The table carries a wafer robot, two cassette elevators and a vacuum reactor, and fixes their places. Datum: middle of the frame's front edge; x right, y back.

- Rests on 25 mm tubes centred at x = ±135 and ±487.5.
- Room: x ±500.5, but ±475 behind y = 340; y 10 to 883.
- Robot at (0, 460): 6 mm dowels at (−105, −55) and (105, 55) from there, M6 on 210 × 166; motors hang through within Ø194.
- Elevators at (−268, 189) turned 35° and (346.5, 301) turned 145°. In their own axes: dowels (−63, −60) and (63, 84), M6 at x ±63, y −83 and 107; drives hang through over x ±40, y −73 to 93.
- Reactor, 350 N, at (287, 701) turned 40°: M8 legs at (−135, ±135) and (80, ±108); pump line Ø55 at (0, −120), with two 8 mm water hoses and cables beside it, gauge Ø66 at (−120, 0).
- Cables pass up to the units.
- Frame: M6 screws go down into its tabs at x ±460, y 50, 450 and 850.
- Matching box: M6 from below at x −114.2 and −9.2, y 665.5 and 780.5.
- Gas box: M6 at x −340 and −260, y 735 and 825; M5 at x −452.5 and −147.5, y 797 and 823.
- Valve island: M5 at x −418 and −182, y 477 and 523.
- Console: M5 at x ±488, y 77, 103, 277 and 303.
- Walls round the elevators' wells: M5, in the elevators' axes, at x −110.5 and 95.5, y 55.5 and 81.5.
- Cable tray, hung below: M6 at x 50.5 and 260.5, y 165 and 777.
- Cover switches: M3 at x −452.5, y 645 and 665; x 452.5, y 610 and 630; x 85 and 105, y 852.5; and, below the table, x −260 and −240, y 47.5.
- Earth screws: M5 at (−190, 45), (−320, 65) and (−170, 80).
- 24 a year.

Four units must keep their places to each other, so one flat plate carries them all. I use 12 mm aluminium tooling plate, which comes machined flat. It is laser cut, then drilled, tapped and reamed in a jig. That needs no large milling machine for two dozen a year.

The thickness follows from thread and stiffness. An M6 × 20 screw through a 10 mm flange finds 10 mm of thread. One reactor leg, 350/4 = 88 N, in the middle of the 352 mm span bends a 200 mm wide strip by only 0.04 mm.

The outline is 1000 mm wide in front and narrows to 948 mm from y = 335, to pass between the hood's posts. Dowel holes are 5.97 mm, so the pins press in. The openings are 110 × 174 mm for each elevator, Ø200 for the robot, 130 × 190 mm for the pump line with its neighbouring hoses and cables, and Ø80 for the gauge. Four slots of 120 × 50 mm pass cables and cooling air.

The edges of the outline and of all these openings are broken by 0.3 mm, on both faces. The laser leaves them sharp, and hands, hoses and the lamps' mains cable pass there.

CAD program (FreeCAD, mm):

```python
"""Table."""

import FreeCAD as App
import Part
from FreeCAD import Vector

FRONT, BACK, LEFT, RIGHT = 0, 180, -90, 90  # turns of the cabinet's sides about z
CLEARANCE = {6: 6.6, 8: 9}
PRESS = 0.03
EDGE_BREAK = 0.3  # at 45 degrees, on the edges of the outline and the openings
WIDTH = 1000
DEPTH = 900
TUBE = 25
SIDE, INSIDE = WIDTH / 2, WIDTH / 2 - TUBE
FRONT_POST_X = -96.5
FASCIA_Y = 340
TAB_L = 30
TABLE_T, LEDGE = 12, 19  # LEDGE: from the frame's back to the table's rear edge
PANEL_INSET = 2.5
CONTROL_BAY = (FRONT_POST_X + TUBE / 2, INSIDE)
FIXING_BLOCK, CONSOLE_BLOCK_Y = 25, (90, 290)
WAFER_D = 200
ROBOT_Y, REACH, STATION_ANGLE = 460, 375, 35
CHAMBER_ANGLE = 40
WELL_GAP = 3
SLIDE_Y = -34
SLIDE_T = 15
PLATFORM_NOSE = WAFER_D / 2 + 5
PLATFORM_TAIL = 120
POST_OFFSET = -95
ELEVATOR_OPENING = (110, 174, 0, 12)
HANDLER_DOWEL = 6
ELEVATOR_DOWELS = [(-63, -60), (63, 84)]
ROBOT_DOWELS = [(-105, -55), (105, 55)]
ROBOT_OPENING = 200
PORT_R = 120
FORELINE_OPENING, GAUGE_OPENING = (130, 190, 0, -70), 80
MATCH_OFFSET = 292
GAS_BOX_AT = (-300, 220)
GAS_BOX_W = 280
GAS_BOX_D = 180
STICK_PITCH = 80
BOARD_X = -40
CABLE_TRAY_W = 230
CABLE_TRAY_Y = (152, 790)
TABLE_SLOT, TABLE_SLOTS = (120, 50), [(-390, 600), (0, 840), (285, 95), (-215, 425)]  # for cables and cooling air
GROMMET_D = 32
TABLE_HOLES = [(-25, 125), (24, 325), (205, 845)]
VALVE_ISLAND = (220, 70)


def pos(x, y, angle=0):
    """A place on the table, turned about z."""
    return App.Placement(Vector(x, y, 0), App.Rotation(Vector(0, 0, 1), angle))


def grid(dx, dy, x=0, y=0):
    return sorted({(x + i * dx / 2, y + j * dy / 2) for i in (-1, 1) for j in (-1, 1)})


def within(frames, points):
    """The points of each frame, as points of the table."""
    places = [frame.multVec(Vector(x, y, 0)) for frame in frames for x, y in points]
    return [(p.x, p.y) for p in places]


def wall(way, along, inset=PANEL_INSET):
    """A place on a side of the cabinet: x along it, y inward."""
    x, y = {FRONT: (along, inset), BACK: (along, DEPTH - inset), LEFT: (inset - SIDE, along), RIGHT: (SIDE - inset, along)}[way]
    return pos(x, y, way)


def upright(shape):
    return [e for e in shape.Edges if e.BoundBox.ZLength > TABLE_T / 2]


def bore(d, points):
    """Round holes through the table."""
    return [Part.makeCylinder(d / 2, TABLE_T, Vector(x, y, 0)) for x, y in points]


def opening(frame, w, h, x, y):
    """A rectangular opening with rounded corners."""
    box = Part.makeBox(w, h, TABLE_T, Vector(x - w / 2, y - h / 2, 0))
    return box.makeFillet(10, upright(box)).transformed(frame.toMatrix())


def slots(length, width, points):
    r = width / 2
    a = length / 2 - r
    outline = Part.Wire([
        Part.LineSegment(Vector(-a, -r, 0), Vector(a, -r, 0)).toShape(),
        Part.Arc(Vector(a, -r, 0), Vector(a + r, 0, 0), Vector(a, r, 0)).toShape(),
        Part.LineSegment(Vector(a, r, 0), Vector(-a, r, 0)).toShape(),
        Part.Arc(Vector(-a, r, 0), Vector(-a - r, 0, 0), Vector(-a, -r, 0)).toShape(),
    ])
    slot = Part.Face(outline).extrude(Vector(0, 0, TABLE_T))
    return [slot.translated(Vector(x, y, 0)) for x, y in points]


TAB_X = INSIDE - TAB_L / 2
TABLE_SCREWS = [(x, y) for x in (-TAB_X, TAB_X) for y in (50, 450, DEPTH - 50)]


def make_table():
    half = [(SIDE, 12), (SIDE, FASCIA_Y - 5), (INSIDE - 1, FASCIA_Y - 5), (INSIDE - 1, DEPTH - LEDGE)]
    corners = [Vector(x, y, 0) for x, y in half + [(-x, y) for x, y in half[::-1]]]
    table = Part.Face(Part.makePolygon(corners + corners[:1])).extrude(Vector(0, 0, TABLE_T))

    def inner(edge):
        p = edge.CenterOfMass
        return abs(abs(p.x) - (INSIDE - 1)) < 0.01 and abs(p.y - (FASCIA_Y - 5)) < 0.01

    table = table.makeFillet(3, [e for e in upright(table) if not inner(e)])
    table = table.makeFillet(6, [e for e in upright(table) if inner(e)])

    cuts = [opening(drive, *ELEVATOR_OPENING) for drive in ELEVATORS]
    cuts.append(opening(CHAMBER, *FORELINE_OPENING))
    cuts += bore(ROBOT_OPENING, [(0, ROBOT_Y)])
    cuts += bore(GAUGE_OPENING, within([CHAMBER], [GAUGE_PORT]))
    cuts += slots(*TABLE_SLOT, TABLE_SLOTS)
    cuts += bore(GROMMET_D, TABLE_HOLES)
    table = table.cut(cuts)
    table = table.makeChamfer(EDGE_BREAK, [e for e in table.Edges if e.BoundBox.ZLength < TABLE_T / 2])

    cuts = bore(HANDLER_DOWEL - PRESS, TABLE_DOWELS)
    cuts += bore(6, HANGER_STUDS)
    cuts += bore(3, INTERLOCK_STUDS)
    cuts += bore(5, within([ISLAND_AT], foot_screws(VALVE_ISLAND)))
    cuts += bore(5, TABLE_EARTHS)
    cuts += bore(CLEARANCE[6], TABLE_SCREWS)
    cuts += bore(CLEARANCE[8], within([CHAMBER], LEGS))
    cuts += bore(CLEARANCE[6], within([MATCH], MATCH_LEGS))
    cuts += bore(6, within([ROBOT], ROBOT_SCREWS))
    cuts += bore(6, within([GAS_BOX], GAS_BOX_SCREWS))
    cuts += bore(6, within(ELEVATORS, ELEVATOR_SCREWS))
    cuts += bore(3, within(HOOD_INTERLOCKS, INTERLOCK_SCREWS))
    wells = [station * block for station in STATIONS for block in WELL_BLOCKS]
    cuts += bore(5, within(CONSOLE_BLOCKS + GAS_BOX_BLOCKS + wells, BLOCK_SCREWS))
    return table.cut(cuts)


CONSOLE_BLOCKS = [pos(s * (SIDE + 0.5), y, 90 - 90 * s) for s in (-1, 1) for y in CONSOLE_BLOCK_Y]
BLOCK_SCREWS = grid(0, 26, -FIXING_BLOCK / 2)
ROBOT = pos(0, ROBOT_Y)
STATIONS = [ROBOT * pos(0, 0, angle) * pos(-REACH, 0) for angle in (STATION_ANGLE, 180 - STATION_ANGLE)]  # x points at the robot
ELEVATORS = [station * pos(0, POST_OFFSET - SLIDE_Y - SLIDE_T / 2) for station in STATIONS]
ELEVATOR_SCREWS = grid(ELEVATOR_OPENING[0] + 16, ELEVATOR_OPENING[1] + 16, *ELEVATOR_OPENING[2:])
WELL_NOSE = PLATFORM_NOSE + WELL_GAP
WELL_TAIL = PLATFORM_TAIL + WELL_GAP
WELL_BLOCKS = [pos(WELL_NOSE, 0), pos(-WELL_TAIL, 0, 180)]
ROBOT_SCREWS = grid(210, 166)
TABLE_DOWELS = within(ELEVATORS, ELEVATOR_DOWELS) + within([ROBOT], ROBOT_DOWELS)
CHAMBER = ROBOT * pos(0, 0, CHAMBER_ANGLE) * pos(REACH, 0)
GAUGE_PORT = (-PORT_R, 0)
LEGS = [*grid(0, 270, -135), *grid(0, 216, 80)]
MATCH = pos(CHAMBER.Base.x - MATCH_OFFSET, CHAMBER.Base.y)
MATCH_LEGS = grid(105, 115, -57, 22)
GAS_BOX = pos(GAS_BOX_AT[0], DEPTH - GAS_BOX_AT[1])
GAS_BOX_SCREWS = grid(STICK_PITCH, 90, 0, GAS_BOX_D / 2 + 10)
GAS_BOX_BLOCKS = [GAS_BOX * pos(s * GAS_BOX_W / 2, GAS_BOX_D - 50, 90 + 90 * s) for s in (-1, 1)]
CABLE_TRAY = pos(sum(CONTROL_BAY) / 2 + BOARD_X, 0)
HANGERS = [(s * (CABLE_TRAY_W / 2 - 10), y) for s in (-1, 1) for y in (CABLE_TRAY_Y[0] + 13, CABLE_TRAY_Y[1] - 13)]
HANGER_STUDS = within([CABLE_TRAY], HANGERS)
ISLAND_AT = pos(-300, 500)
HOOD_INTERLOCKS = [wall(way, along) for way, along in ((LEFT, 655), (RIGHT, 620), (BACK, 95))]
INTERLOCK_SCREWS = [(x, 45) for x in (-10, 10)]
INDICATOR_INTERLOCK = wall(FRONT, -250)  # hangs under the table
INTERLOCK_STUDS = within([INDICATOR_INTERLOCK], INTERLOCK_SCREWS)
TABLE_EARTHS = [(-190, 45), (-320, 65), (-170, 80)]


def foot_screws(size):
    return grid(size[0] + 16, size[1] - 24)


result = make_table()
Part.show(result)
```
